Dirty degreaser leaves a parts washer through a threaded port under its tank. This part is that port. It stays on the tank for life, and a leak here costs more than a better part.

- Datum: the underside of the tank's floor and the centre of its drain hole. The floor is 0.91 mm steel and the hole is 22 mm.
- Plug: G3/8 thread, 12 mm long above its head. The head is 8 mm high and lands on the port's lower end with a flat face 23.6 mm across.
- Seal: an O-ring, 17 mm inside and 2 mm thick, lies around the plug on that face.
- Tightening torque: 10 N m.
- Fluid: up to 152 mm of mineral degreaser with grit. Nothing may stand above the tank's floor and hold sludge back.
- A pail 250 mm tall stands on a shelf whose edge is 329 mm below the datum.
- 8,000 a year.

The floor is too thin to hold a thread, so the port is a separate ring welded under it. I turn it from S235 bar, which welds readily to the tank.

A 21.6 mm pilot centres it in the 22 mm hole. The pilot is 0.91 mm high, so it ends flush with the floor and leaves no lip for sludge. The body is 30 mm across and 14 mm high. A ring weld round its upper edge seals it and takes the plug's torque: 10 N m at 15 mm radius is about 670 N, spread over 94 mm of weld.

The O-ring's seat is a recess in the lower face, 22 mm across and 1.5 mm deep. The plug's head stops on the metal around it, so the 2 mm ring is always squeezed by 0.5 mm, or 25 %, however hard someone tightens. The seat also lies 12.5 mm below the weld, away from its heat.

With the plug's head, 329 - 14 - 8 leaves 307 mm for the pail. The outside is painted and the thread masked.

CAD program (build123d, mm):

```python
"""Drain boss. G3/8 port with a seat for the O-ring; its pilot stands in the floor.

z = 0 is the port's lower end, and z points up; the underside of the tank's floor is at z = 14."""

from build123d import *

THIN = 0.91
G38 = 16.66
DRAIN_HOLE = 22
BOSS_D, BOSS_H, SEAT_D, SEAT_H = 30, 14, 22, 1.5
points = [(SEAT_D / 2, 0), (BOSS_D / 2 - 0.5, 0), (BOSS_D / 2, 0.5), (BOSS_D / 2, BOSS_H),
                   (DRAIN_HOLE / 2 - 0.2, BOSS_H), (DRAIN_HOLE / 2 - 0.2, BOSS_H + THIN), (G38 / 2, BOSS_H + THIN),
                   (G38 / 2, SEAT_H), (SEAT_D / 2, SEAT_H)]
af = 0

with BuildPart() as part:
    with BuildSketch(Plane.XZ):
        Polygon(*points, align=None)
    revolve(axis=Axis.Z)
    if af:
        with BuildSketch():
            RegularPolygon(af / 2, 6, major_radius=False)
        extrude(amount=100, both=True, mode=Mode.INTERSECT)

result = part.part
```
